Each end of a storage cabinet has an opening of 420 x 850 mm in a flat steel panel, and this part closes it. From the opening's middle, the hinge axis runs upright 247 mm to one side and 7 mm in front of the panel. A sensor stands 440 mm above the middle, 11 mm proud of the panel, and must find steel within 3 mm of its face when the door is shut. On the side away from the hinges goes a cam lock with a 19 mm body and two flats 16 mm apart; its tongue reaches 35 mm from the lock's axis and must catch behind the opening's edge. The door is opened by hand, indoors, by service staff only. Eighty are made a year.

A flat sheet this size would flap, so the door is a shallow tray: 1.5 mm DC01, laser cut and bent up on all four sides. Its face is 480 x 910, which overlaps the opening by 30 mm all round and puts its edge right beside the hinges' barrels, where their other halves are welded on.

The tray's depth follows from the sensor. At 14 mm, with 0.5 mm between rim and panel, the inside of the face lies 13 mm from the panel and so 2 mm in front of the sensor. No separate target is needed.

The bends stop 5 mm short of each corner, so the flanges fold without colliding and the corners need no welding.

The lock's hole is 185 mm from the middle, 25 mm inside the opening's edge, so the 35 mm tongue catches by 10. The hole is 19.2 mm with flats 16.2 apart, which keep the lock from turning with its key.

The part in build123d (millimetres):

```python
"""Service door."""

from build123d import *

SKIRT_T = 1.5
DOOR_W = 480
DOOR_H = 910
DOOR_DEPTH = 14
LOCK_IN = 55
LOCK_D = 19
LOCK_FLATS = 16


def bent(middle, t, plane):
    """The section of a sheet whose middle line runs through the given corners, bent at an inner radius of t."""
    with BuildSketch(plane) as section:
        with BuildLine():
            FilletPolyline(*middle, radius=1.5 * t)
        trace(line_width=t)
    return section.sketch


t, relief = SKIRT_T, 5
with BuildPart() as door:  # a shallow tray, its face on z = 0
    for plane, span, run in ((Plane.XZ, DOOR_W, DOOR_H), (Plane.YZ, DOOR_H, DOOR_W)):
        half = (span - t) / 2
        extrude(bent([(-half, DOOR_DEPTH), (-half, t / 2), (half, t / 2), (half, DOOR_DEPTH)], t, plane), amount=run / 2 - relief, both=True)
    with BuildSketch():
        with Locations((DOOR_W / 2 - LOCK_IN, 0)):
            Circle(LOCK_D / 2 + 0.1)
            Rectangle(2 * LOCK_D, LOCK_FLATS + 0.2, mode=Mode.INTERSECT)  # the flats keep the lock from turning
    extrude(amount=t, mode=Mode.SUBTRACT)

result = door.part
```
